Design the first of three sliding jaws for a 300 mm scroll chuck on a welding table, 400 a year. Heights are from the table face, radii from the chuck's axis.

The jaw slides in a radial way 20 mm wide. From each side a tongue, between heights 26 and 33, narrows the way to 12 mm. The chuck's top is at 40. Below, a scroll drives the jaw: ridge tops at 19, groove floor at 15, grooves 6.7 mm wide at 12.7 pitch, curving at radii from about 75 to 140.

A reversible gripping piece sits on top at height 42. It has a cross tenon 8 wide and 2 deep, with an M6 screw 10.5 mm either side. With the tenon at radius 81.5, a groove's middle lies at 76.0. The tenon travels from 57.5 to 159.5, and at the inner end the three jaws must not collide.

The grip is 2 kN, up to height 85. Dust is constant.

The jaw is milled from C45 flat bar, a steel whose teeth can be hardened against the dust. It is 19.9 mm wide for the 20 mm way. Side grooves 7.1 mm high leave an 11.6 mm web between the tongues.

Length comes from the travel. Three jaws this wide touch at a radius of 5.75 mm. The inner end lies 51.5 mm from the tenon's centre, so fully closed it stops at 6.0. The jaw is 110 mm long and has eight teeth; fully open, two are still in the scroll.

The first tooth's middle is 7.9 mm from the inner end, which matches the groove at 76.0. Each tooth is 6.2 mm thick, flat toward the axis and crowned to a 50 mm radius on the outside, so it fits grooves of every curvature along the scroll. The tips stop at 15.8, clear of the floor.

The tenon slot is 2.5 mm deep, so the gripping piece seats on the top face and not on its tenon. The M6 threads are 11 mm deep.

CAD program (CadQuery, mm):

```python
"""Base jaw 1."""

import cadquery as cq

SCROLL_TURN = 60.5  # angle at which the scroll stands when the tenon is at radius 81.5
PITCH = {3: 0.5, 4: 0.7, 5: 0.8, 6: 1, 8: 1.25, 10: 1.5, 16: 2}
JAW_ANGLES = (-90, 30, 150)
SCROLL_PITCH = 12.7
SPIRAL_R = 76
JAW_W, JAW_PLAY, BASE_FROM, BASE_TO, BASE_TOP = 20, 0.1, 30, 140, 42
TONGUE_Z = 26
TONGUE_H = 7
TONGUE_GAP = 12
TOOTH_Z, TOOTH_ROOT, TOOTH_W, TOOTH_R = 15.8, 19.6, 6.2, 50
JAW_SCREWS = (71, 92)
TENON_W, TENON_H, TENON_AT = 8, 2, sum(JAW_SCREWS) / 2  # the top jaw turns round on it


def drilled(d, depth):
    """A blind hole down from z = 0, with the point of a 140 degree drill."""
    core = d - PITCH[d]
    return (
        cq.Workplane("XZ")
        .polyline([(0, 0), (d / 2, 0), (d / 2, -depth), (core / 2, -depth), (core / 2, -depth - 2 * PITCH[d]), (0, -depth - 2 * PITCH[d] - 0.18 * core)])
        .close()
        .revolve(360, (0, 0), (0, 1))
    )


def jaw_teeth(number):
    """Middles of the teeth of jaw 1, 2 or 3: each set lies a third of the pitch further out."""
    groove = SPIRAL_R + SCROLL_PITCH * ((JAW_ANGLES[number - 1] - SCROLL_TURN - 30) / 360 + 0.5)
    return [x for k in range(-6, 8) if BASE_FROM + TOOTH_W / 2 < (x := groove + k * SCROLL_PITCH) < BASE_TO - TOOTH_W / 2]


JAW_TAP, JAW_GROOVE = 11, TONGUE_GAP - 0.4
number = 1

width, hole = JAW_W - JAW_PLAY, drilled(6, JAW_TAP)

# flat toward the axis, crowned away from it
tooth = (
    cq.Workplane("XY", origin=(0, 0, TOOTH_Z))
    .rect(TOOTH_W, width)
    .extrude(TOOTH_ROOT - TOOTH_Z)
    .intersect(
        cq.Workplane("XY", origin=(TOOTH_W / 2 - TOOTH_R, 0, TOOTH_Z))
        .circle(TOOTH_R)
        .extrude(TOOTH_ROOT - TOOTH_Z)
    )
)

grooves = (
    cq.Workplane("YZ", origin=(BASE_FROM, 0, 0))
    .pushPoints([(s * (JAW_GROOVE + JAW_W) / 2, TONGUE_Z + TONGUE_H / 2) for s in (-1, 1)])
    .rect(JAW_W, TONGUE_H + JAW_PLAY)
    .extrude(BASE_TO - BASE_FROM)
)

jaw = (
    cq.Workplane("XY", origin=(BASE_FROM, 0, TOOTH_ROOT))
    .box(BASE_TO - BASE_FROM, width, BASE_TOP - TOOTH_ROOT, centered=(False, True, False))
    .cut(grooves)
)

for x in jaw_teeth(number):
    jaw = jaw.union(tooth.translate((x, 0, 0)))

jaw = jaw.cut(
    cq.Workplane("XY", origin=(TENON_AT, 0, BASE_TOP - TENON_H - 0.5))
    .box(TENON_W, JAW_W, TENON_H + 0.5, centered=(True, True, False))
)

for x in JAW_SCREWS:
    jaw = jaw.cut(hole.translate((x, 0, BASE_TOP)))

result = jaw
```
